- Carries a drone's rear landing leg through the hull's floor to the frame plate above. One design for left and right.
- Datum: the underside of the frame plate, midway between its two screws lengthwise; x fore and aft, y outboard, z up.
- Plate above: 1.5 mm thick, M3 screws at x = ±15.5, y = -1.
- Two more M3 screws hold an arm's hinge to the plate. Their heads, 5.7 mm across, hang 1.65 mm below it, and the two sides aren't mirrored. Left: one 8.6 mm forward of the datum at y = 5.9, the other 6.5 mm aft at y = 5. Right: one 0.7 mm aft at y = -1.9, the other 2.8 mm forward at y = 12.8.
- Leg bracket below: its base is 37 x 13 mm, centred at z = -22.5 and level lengthwise. It faces down and outboard, 26.6° from straight down. Two M2.5 screws at ±15 along it.
- The hull's floor has an opening 38.5 mm long, from y = -5.75 to 7.5.
- Worst load: 40 N upward at the foot, which stands 79 mm outboard, 98 aft and 183 below the datum.
- 400 a year, outdoors.

The foot stands far outboard, so the 40 N mostly tries to tip the mount about its outer top edge. The screws lie only 6 mm from that edge. Tipping pulls each with 40 x 74 / 6 / 2 = 250 N, and the fore-and-aft lever adds about 125 N to one of them. That makes roughly 75 MPa in an M3 screw, and it calls for good threads: 7.5 mm deep in 7075.

The mount is milled as a 37 x 10 mm profile with two posts, 6 mm wide, and a bridge. The posts stand over the bracket's screws, so the load runs straight up. The gap between them takes the heads of the hinge's screws, two on the left and one on the right, with at least 1 mm to spare at the posts, so it must stay open at the top. It is 17.5 mm deep with R3.5 corners, which also saves weight.

One slanted cut makes the bracket's seat. The part is symmetrical fore and aft, so turning it round makes it fit the other side.

The model, in build123d:

```python
"""Rear leg mount."""

import math
from build123d import *

PIVOT_Z = 192
FORK_GAP = 14
HIP_X, HIP_Y, HIP_Z, FOOT_X, FOOT_Y = 54, 82, 153, 129, 180
FRONT_SKEW = 10
FOOT_D = 7
BRACKET_L = 37
BRACKET_UP = 9
BRACKET_SCREW = 15
HIP_IN, HIP_OUT, HIP_POST, HIP_SLOT, HIP_SLOT_R, HIP_BLANK = 5, 5, 6, 17.5, 3.5, 28  # the mount between a bracket and the frame
HIP_SCREW_Y, HIP_THREAD, HIP_DRILL, BRACKET_THREAD, BRACKET_DRILL = -1, 7.5, 9.5, 5.8, 6.8
PLATE_T = 1.5
LOWER_TOP = PIVOT_Z - FORK_GAP / 2
LOWER_Z = LOWER_TOP - PLATE_T


def rounded(points):
    """A face through (x, y) or (x, y, corner radius)."""
    face = Face(Wire.make_polygon([p[:2] for p in points]))
    for x, y, *radius in points:
        if radius:
            face = face.fillet_2d(radius[0], [face.vertices().sort_by_distance((x, y, 0))[0]])
    return face


def both_sides(half):
    """An outline that is symmetric in x, from its right half."""
    return half + [(-x, *rest) for x, *rest in reversed(half) if x]


def prism(sketch, plane, start, end, mode=Mode.ADD):
    """Extrudes a face in the plane from start to end along its normal, in the part being built."""
    with BuildSketch(plane.offset(start)) as profile:
        add(sketch)
    extrude(profile.sketch, amount=end - start, mode=mode)


def rods(places, d, start, end, plane=Plane.XY, mode=Mode.ADD):
    """Cylinders square to the plane at the places, in the part being built."""
    with BuildSketch(plane.offset(start)) as profile:
        with Locations(*places):
            Circle(d / 2)
    extrude(profile.sketch, amount=end - start, mode=mode)


def holes(places, d, start, end, plane=Plane.XY):
    rods(places, d, start, end, plane, Mode.SUBTRACT)


QUARTERS = [(1, -1), (1, 1), (-1, 1), (-1, -1)]
LEG_WAY = Vector(FOOT_X - HIP_X, FOOT_Y - HIP_Y, FOOT_D / 2 - HIP_Z)
BRACKET_LEAN = math.degrees(math.asin(LEG_WAY.Y / LEG_WAY.length))  # the rear brackets lie level
BRACKET_BASE = Rot(0, 90 - BRACKET_LEAN, 0) * Pos(0, 0, -BRACKET_UP)  # in the leg: z points away from the hull
BRACKET_HOLES = [(-BRACKET_SCREW, 0), (BRACKET_SCREW, 0)]


def leg_place(i, j):
    along = Vector(i * LEG_WAY.X, j * LEG_WAY.Y, LEG_WAY.Z).normalized()
    toward = Vector(0, -j, 0) + along * (j * along.Y)
    return Location(Plane((i * HIP_X, j * HIP_Y, HIP_Z), x_dir=along, z_dir=toward)) * Rot(i * FRONT_SKEW * (j < 0), 0, 0)


def hip_place(leg):
    """Under the lower plate, above the leg's bracket: x along the bracket, y outboard."""
    seat = Plane(leg * BRACKET_BASE)
    along = Vector(seat.x_dir.X, seat.x_dir.Y) * -math.copysign(1, seat.x_dir.Y * seat.origin.X)
    return Location(Plane((seat.origin.X, seat.origin.Y, LOWER_Z), x_dir=along, z_dir=(0, 0, 1)))


LEGS = [leg_place(i, j) for i, j in QUARTERS]
HIPS = [hip_place(leg) for leg in LEGS]
HIP_SEATS = [hip.inverse() * leg * BRACKET_BASE for hip, leg in zip(HIPS, LEGS)]  # the bracket's base in its mount
HIP_SCREWS = [(i * (BRACKET_L - HIP_POST) / 2, HIP_SCREW_Y) for i in (-1, 1)]


def hip_plan():
    """A leg mount from the side, before its seat is cut: two posts and a bridge."""
    half = BRACKET_L / 2
    return rounded(both_sides([(half, -HIP_BLANK), (half, 0), (half - HIP_POST, 0), (half - HIP_POST, -HIP_SLOT, HIP_SLOT_R)]))


seat = HIP_SEATS[1]

with BuildPart() as part:
    prism(hip_plan(), Plane.XZ, -HIP_OUT, HIP_IN)
    split(bisect_by=Plane(seat), keep=Keep.BOTTOM)
    holes(HIP_SCREWS, 2.5, -HIP_DRILL, 0)
    holes(HIP_SCREWS, 3, -HIP_THREAD, 0)
    holes(BRACKET_HOLES, 2.05, -BRACKET_DRILL, 1, Plane(seat))
    holes(BRACKET_HOLES, 2.5, -BRACKET_THREAD, 1, Plane(seat))

result = part.part
```
